Design the short shaft that links a solenoid's fork, behind a plate, to a swinging arm in front of it. Distances are from the plate's front face, positive backward.

- The arm's hub has an 8 mm bore and runs from −10 to −0.5, with two M4 set screws at −5.25.
- A sintered bush in the plate, bore 8, runs from −0.5 to 15.5.
- The fork's hub has an 8 mm bore and runs from 15.6 to 28.5, with two M4 set screws at 20.55.

In each hub the screws are 90° apart, and both pairs point the same way. The arm must keep its angle to the fork.

The shaft swings 8° and back for every piece, up to 2,000 times an hour. The steady pull gives 0.8 N m. The blow at the end of the stroke is estimated at 8 N m and is still to be measured. Copper and plastic dust is about. One per machine, 400 a year.

The blow decides this shaft, not the steady pull. If the hubs held by friction on a round bar, they could creep a little at each stroke. I mill four flats, two under each hub and a quarter turn apart, so every set screw bears on a flat and the pairs fix the angle between arm and fork.

The diameter is 7.95 mm, which gives 0.05 mm of play in the bush and slides into both hubs. The flats are about 0.5 mm deep and 6 mm long. At a flat, 8 N m gives roughly 100 MPa of shear, which this steel should stand; the real blow needs measuring.

The length of 38.5 mm ends flush with both hubs. These also hold the shaft endways against the bush, with 0.1 mm of play, so it needs no collar or clip. It is turned from free-cutting bar, chamfered at both ends and nickel plated against rust.

The model, in build123d:

```python
"""Tube shaft. Its z runs backward from the plate's front face."""

from build123d import *

RUN = 0.05  # off a shaft or slide that runs
EDGE = 0.5  # chamfer on turned edges and at the mouth of a seat
BUSH_BORE = 8
BUSH_LONG = 16
SHAFT_FLAT = 0.5
FLAT_L = 6
HOLDER_Y = (-24, -10)
TUBE_ARM_Y = (HOLDER_Y[1], -0.5)
FORK_T = 3
SOLENOID_Y = 27
FORK_Y = (TUBE_ARM_Y[1] + BUSH_LONG + 0.1, SOLENOID_Y + FORK_T / 2)
TUBE_SCREW_Y = (sum(TUBE_ARM_Y) / 2, (sum(FORK_Y) - FORK_T) / 2)
TUBE_SCREW_ANGLES = (0, 90)  # two set screws in each hub, from x toward y


def span(size, middle=0):
    return middle - size / 2, middle + size / 2


def mid(ends):
    return (ends[0] + ends[1]) / 2


def size(ends):
    return abs(ends[1] - ends[0])


CUT = Mode.SUBTRACT


def block(x, y, z, mode=Mode.ADD):
    with Locations((mid(x), mid(y), mid(z))):
        Box(size(x), size(y), size(z), mode=mode)


def turned(*steps, mode=Mode.ADD):
    """Cylinders on the z axis, each as (diameter, from, to)."""
    for diameter, *ends in steps:
        with Locations((0, 0, mid(ends))):
            Cylinder(diameter / 2, size(ends), mode=mode)


def rims(part, diameter, *heights):
    """The circular edges of that diameter at those heights."""
    return [e for e in part.edges().filter_by(GeomType.CIRCLE) if abs(2 * e.radius - diameter) < 1e-3 and any(abs(e.arc_center.Z - z) < 1e-3 for z in heights)]


def flat(diameter, ends, angle=0):
    with Locations(Rot(0, 0, angle)):
        block((diameter / 2 - SHAFT_FLAT, diameter), span(diameter), ends, CUT)


ends = (TUBE_ARM_Y[0], FORK_Y[1])
with BuildPart() as shaft:
    turned((BUSH_BORE - RUN, *ends))
    chamfer(rims(shaft, BUSH_BORE - RUN, *ends), EDGE)
    for y in TUBE_SCREW_Y:
        for angle in TUBE_SCREW_ANGLES:
            flat(BUSH_BORE, span(FLAT_L, y), angle)

result = shaft.part
```
